Customers bolt their grippers to this part, which turns on the last reducer of a 50 kg robot. The tool side must have the holes and recess of ISO 9409-1-100-6-M8: six M8 threads on Ø100, a Ø63 H7 recess 6 mm deep and a Ø8 H7 pin hole on Ø100. The tool face lies 24 mm ahead of the reducer's output face. That output is Ø105 and may enter 4 mm; it has six M8 threads on Ø44, 18 mm deep, and a Ø6 pin hole on Ø44, midway between two threads. Its Ø22 bore is open to the reducer's grease, and an O-ring in its face, on Ø95.5, seals against this part. The fixed case, Ø145, starts 7 mm behind the output face. Peak torque is 417 N m and bending about 220 N m. Tools are changed often, in dust and oil mist. Yearly need: 300.

Frequent tool changes wear threads and the centring recess, so I take C45 steel over aluminium and chrome it against rust. It is round, so it is turned, then drilled.

The six screws to the reducer sit inside the Ø63 recess. Their seats are 9 mm from the output face, so the 8 mm heads end 1 mm below the recess floor and the tool's spigot seats freely. They stand inside the O-ring, so their heads are bedded in liquid gasket to keep the grease in. They are of class 12.9, and friction holds the torque: 6 x 30 kN x 0.15 x 22 mm = 594 N m against 417.

The rim is Ø140, where the standard has Ø125, so tools centre in the recess only. It is 20 mm thick, enough for 14 mm of M8 thread in blind holes that let no dirt through. Behind it a Ø112 hub reaches over the output by 4 mm to centre on its Ø105, and stops 3 mm short of the fixed case. A zero mark is cut in the rim's back.

The model, in build123d:

```python
"""Tool flange."""

import math
from functools import cache
from types import SimpleNamespace as Sizes
from build123d import *

LEAD_IN = 0.5
TICK_W = 2
TICK_DEPTH = 1
FLANGE_D, FLANGE_T, FLANGE_HUB_D, FLANGE_REACH = 140, 20, 112, 24
FLANGE_GRIP, FLANGE_EDGE = 9, 1
TOOL_PCD, TOOL_N, TOOL_M, TOOL_PILOT, TOOL_PILOT_DEPTH, TOOL_DOWEL = 100, 6, 8, 63, 6, 8  # ISO 9409-1-100-6-M8
RECESS = 4  # a carrier's pilot goes so far into its link
R6 = Sizes(name="cycloidal reducer, size 20E, 41 to 1, 167 N m", ratio=41, rated=167, grams=(2500, 100, 12, 2050, 320, 150, 160),
           flange=145, pilot=115, length=65, front=7, seat=47, gap=7, edge=0.5, sunk=6.5, tick=0, case_pcd=129, case_n=12, case_m=6, case_screw=45,
           carrier=105, plate=22, bore=22, sun=20, out_pcd=44, out_n=6, out_m=8, out_screw=25, out_depth=18, dowel=6, dowel_at=0)
PITCH = {3: 0.5, 4: 0.7, 5: 0.8, 6: 1, 8: 1.25, 10: 1.5, 12: 1.75, 16: 2, 20: 2.5}
CLEARANCE = {3: 3.4, 4: 4.5, 5: 5.5, 6: 6.6, 8: 9, 10: 11, 12: 13.5, 16: 17.5}
COUNTERSINK = {6: (13.44, 4)}  # ISO 10642: diameter, key
COUNTERBORE = {4: 8, 5: 10, 6: 11, 8: 15, 10: 18, 12: 20, 16: 26}


def facing(origin, normal, x=(1, 0, 0)):
    return Plane(origin=origin, x_dir=x, z_dir=normal)


def flipped(plane):
    return facing(plane.origin, -plane.z_dir, plane.x_dir)


XY = Plane.XY


def polar(r, angle, about=(0, 0)):
    return about[0] + r * math.cos(math.radians(angle)), about[1] + r * math.sin(math.radians(angle))


def ring(pcd, n):
    """n evenly spaced spots, or one at each of the angles n."""
    return [polar(pcd / 2, angle) for angle in (n if isinstance(n, tuple) else (360 * (k + 0.5) / n for k in range(n)))]


def corners(points):
    """The corner circles of a polygon (x, y, radius), taken anticlockwise; a hollow corner's radius is negative."""
    circles = []
    for before, point, after in zip(points[-1:] + points, points, points[1:] + points[:1]):
        here, r = Vector(*point[:2]), point[2] if len(point) > 2 else 0
        a, b = (Vector(*before[:2]) - here).normalized(), (Vector(*after[:2]) - here).normalized()
        centre = here + (a + b) * (r / abs(a.cross(b).Z) if r else 0)
        circles.append((centre.X, centre.Y, -r if a.cross(b).Z > 0 else r))
    return circles


def outline(circles, grow=0):
    """The face inside a band that is wrapped anticlockwise round circles (x, y, radius)."""
    circles = [(x, y, r + grow) for x, y, r in circles]
    normals = [math.degrees(math.atan2(b[1] - a[1], b[0] - a[0]) - math.acos(max(-1, min(1, round((a[2] - b[2]) / math.dist(a[:2], b[:2]), 9)))))
               for a, b in zip(circles, circles[1:] + circles[:1])]
    edges = []
    for k, (x, y, r) in enumerate(circles):
        arrive, leave, following = normals[k - 1], normals[k], circles[(k + 1) % len(circles)]
        sweep_angle = (leave - arrive) % 360 if r > 0 else -((arrive - leave) % 360)
        if r:
            edges.append(Edge.make_three_point_arc(*(polar(r, arrive + sweep_angle * t, (x, y)) for t in (0, 0.5, 1))))
        start, end = polar(r, leave, (x, y)), polar(following[2], leave, following[:2])
        if math.dist(start, end) > 1e-5:
            edges.append(Edge.make_line(start, end))
    return Face(Wire(edges))


def polygon(points):
    """A face from corners (x, y) or (x, y, radius), taken either way round."""
    area = sum(a[0] * b[1] - a[1] * b[0] for a, b in zip(points, points[1:] + points[:1]))
    return outline(corners(points if area > 0 else points[::-1]))


def turned(plane, profile):
    """A body of revolution about the plane's normal; the profile's corners are (radius, height) or (radius, height, fillet)."""
    return Solid.revolve(plane * (Plane.XZ * polygon(profile)), 360, Axis(plane.origin, plane.z_dir))


def prism(plane, face, low, high):
    return Solid.extrude(plane.offset(low) * face, plane.z_dir * (high - low))


def cone_length(width, slope):
    return width / math.tan(math.radians(slope))


def seat(plane, *steps, lead=LEAD_IN, slope=45, above=10):
    """A stepped bore into the face whose normal is the plane's: (diameter, depth) for each step, with a lead-in at its mouth."""
    r = steps[0][0] / 2
    profile, top = [(0, above), (r + lead, above), (r + lead, 0), (r, -cone_length(lead, slope))] if lead else [(0, above), (r, above)], None
    for d, depth in steps:
        profile += [(d / 2, -top), (d / 2, -depth)] if top else [(d / 2, -depth)]
        top = depth
    return turned(plane, profile + [(0, -top)])


def tick(plane, *ends):
    """A zero mark between two points of a face."""
    return prism(plane, outline([(*end, TICK_W / 2) for end in ends]), -TICK_DEPTH, 1)


def tapped(face, spots, m, depth, through=False, pitch=None, spot=0, above=0, drilled=0):
    pitch = pitch or PITCH[m]
    return Sizes(kind="tapped", face=face, spots=spots, m=m, d=round(round((m - pitch) * 20 + 0.01) / 20, 2), depth=depth, pitch=pitch, through=through,
                 drilled=drilled or (depth if through else depth + 2 * pitch), spot=spot, above=above)


def clear(face, spots, m, depth, above=0, spot=None, d=None):
    """above: how high the metal stands over the head's seat; it is spot-faced or counterbored."""
    return Sizes(kind="clear", face=face, spots=spots, m=m, d=d or CLEARANCE[m], depth=depth, drilled=depth, through=True,
                 spot=(spot or COUNTERBORE[m]) if above else 0, above=above)


def reamed(face, spots, d, depth):
    return Sizes(kind="reamed", face=face, spots=spots, d=d, depth=depth, drilled=depth + 1, through=False, spot=0, above=0)


def cutters(holes):
    """The room that a pattern of holes takes."""
    r, top = holes.d / 2, max(holes.above, 0.5)
    mouth = holes.m / 2 if holes.kind == "tapped" else r
    profile = [(0, top), (holes.spot / 2, top), (holes.spot / 2, 0), (mouth, 0)] if holes.spot else [(0, top), (mouth, top)]
    if holes.kind == "countersunk":
        head = COUNTERSINK[holes.m][0] / 2
        profile = [(0, top), (head + top, top), (r, r - head)]
    if holes.through:
        profile += [(mouth, -holes.depth - 0.5), (0, -holes.depth - 0.5)]
    else:
        profile += [(mouth, -holes.depth), (r, -holes.depth)] if mouth > r else []
        profile += [(r, -holes.drilled), (0, -holes.drilled - 0.6 * r)]
    return [turned(holes.face.shift_origin(holes.face.from_local_coords(spot)), profile) for spot in holes.spots]


def drill(patterns):
    for holes in patterns:
        add(cutters(holes), mode=Mode.SUBTRACT)


def cut(*solids):
    for solid in solids:
        add(solid, mode=Mode.SUBTRACT)


def carrier_holes(plane, r, grip, above):
    """Holes for the screws that hold a link on a carrier whose face is the plane."""
    return clear(plane.offset(grip), ring(r.out_pcd, r.out_n), r.out_m, grip, above)


def carrier_dowel(plane, r):
    return reamed(flipped(plane), [polar(r.out_pcd / 2, -r.dowel_at)], r.dowel, r.dowel + 2)


FLANGE_FACE = XY.offset(FLANGE_REACH)
FLANGE_BACK, FLANGE_TICK = flipped(XY.offset(FLANGE_REACH - FLANGE_T)), [(FLANGE_HUB_D / 2 + 4, 0), (FLANGE_D / 2, 0)]
FLANGE_HOLES = dict(
    tool=tapped(FLANGE_FACE, ring(TOOL_PCD, TOOL_N), TOOL_M, 14),
    tool_dowel=reamed(FLANGE_FACE, [(TOOL_PCD / 2, 0)], TOOL_DOWEL, 10),
    carrier=carrier_holes(XY, R6, FLANGE_GRIP, FLANGE_REACH - TOOL_PILOT_DEPTH - FLANGE_GRIP + 1),
    dowel=carrier_dowel(XY, R6))


def half_section(*points):
    """A sketch to be revolved about z, from corners (radius, height)."""
    with BuildSketch(Plane.XZ) as section:
        Polygon(*points, align=None)
    return section.sketch


def chamfer_rims(part, size, *rims):
    """Chamfers the circular edges given as (diameter, height)."""
    chamfer([edge for edge in part.edges().filter_by(GeomType.CIRCLE) if any(abs(2 * edge.radius - d) + abs(edge.arc_center.Z - z) < 1e-3 for d, z in rims)], size)


@cache
def make_tool_flange():
    back, r, hub = FLANGE_REACH - FLANGE_T, FLANGE_D / 2, FLANGE_HUB_D / 2
    with BuildPart() as flange:
        revolve(half_section((0, -RECESS), (hub, -RECESS), (hub, back), (r, back), (r, FLANGE_REACH), (0, FLANGE_REACH)), Axis.Z)
        chamfer_rims(flange, FLANGE_EDGE, (FLANGE_D, back), (FLANGE_D, FLANGE_REACH))
        cut(seat(FLANGE_FACE, (TOOL_PILOT, TOOL_PILOT_DEPTH)), seat(flipped(XY.offset(-RECESS)), (R6.carrier, RECESS)), tick(FLANGE_BACK, *FLANGE_TICK))
        drill(FLANGE_HOLES.values())
    return flange.part


result = make_tool_flange()
```
